- Job: holds a red diode pointer beside a laser cutter's lens, and lets it be aimed at the cut by hand.
- Datum: middle of the pointer's seat; z back along the pointer, so that its light leaves toward −z; x to the right.
- Pointer: body 15 mm in diameter above the seat; below it an M12 x 1 thread 10 mm long, with a nut 6 mm high.
- Carrying arm: its flat side is at x 17. An M4 x 12 screw comes through the arm's 7 mm, along x, at y 0, z 12. It is both pivot and clamp, and must tighten with one key.
- Load: a 15 g pointer and light knocks. It must keep its aim as the head moves.
- Smoke and dust.
- 150 a year.

Two faces at right angles are all this needs: one for the pointer and one for the pivot. I fold a strip of 1.9 mm DC01, 20 mm wide, into a small angle.

The pointer goes through a 12.5 mm hole. The sheet takes 1.9 mm of its thread, so 8.1 mm is left for the 6 mm nut. The upright side lies flat on the arm at x 17 and rises 7 mm past the pivot. Friction between those two faces keeps the aim.

To tighten with one key, the nut must not turn. A self-clinching M4 nut is pressed into a 5.4 mm hole in the upright side. It stands 2 mm inward and still clears the pointer's body by more than 5 mm.

The black powder coat is masked where the nut goes in.

CAD program (FreeCAD, mm):

```python
"""Pointer holder. Swivels on one screw, to aim the dot"""

import math
import FreeCAD as App
import Part
from FreeCAD import Vector

SKIN = 1.9
CLEAR = {3: 3.4, 4: 4.5, 5: 5.5, 6: 6.6, 8: 9, 12: 12.5}  # ISO 273
CLINCH_NUTS = {4: (5.4, 7.9, 2), 6: (8.7, 11, 4)}  # self-clinching nuts: hole, body, height
CLINCH_HOLE = CLINCH_NUTS[4][0]
POINTER_PIVOT = 12
HOLDER_W = 20
POINTER_ARM = (17, 24)
UP = Vector(0, 0, 1)
LEFT = Vector(-1, 0, 0)
AFT = Vector(0, 1, 0)


def folded(x0, x1, top, t, y):
    """The section of a folded sheet."""
    inner, outer = t, 2 * t
    bend = Vector(x1 - outer, y, inner)
    diagonal = Vector(math.sqrt(0.5), 0, -math.sqrt(0.5))
    a = Vector(x0, y, -t)
    b = Vector(bend.x, y, -t)
    c = Vector(x1, y, bend.z)
    d = Vector(x1, y, top)
    e = Vector(x1 - t, y, top)
    f = Vector(x1 - t, y, bend.z)
    g = Vector(bend.x, y, 0)
    h = Vector(x0, y, 0)
    curves = [
        Part.LineSegment(a, b),
        Part.Arc(b, bend + diagonal * outer, c),
        Part.LineSegment(c, d),
        Part.LineSegment(d, e),
        Part.LineSegment(e, f),
        Part.Arc(f, bend + diagonal * inner, g),
        Part.LineSegment(g, h),
        Part.LineSegment(h, a),
    ]
    return Part.Face(Part.Wire([curve.toShape() for curve in curves]))


x, half = POINTER_ARM[0], HOLDER_W / 2
holder = folded(-half, x, POINTER_PIVOT + 7, SKIN, -half).extrude(AFT * HOLDER_W)
holder = holder.cut(Part.makeCylinder(CLEAR[12] / 2, SKIN, Vector(0, 0, -SKIN), UP))
holder = holder.cut(Part.makeCylinder(CLINCH_HOLE / 2, SKIN, Vector(x, 0, POINTER_PIVOT), LEFT))

result = holder
Part.show(result)
```
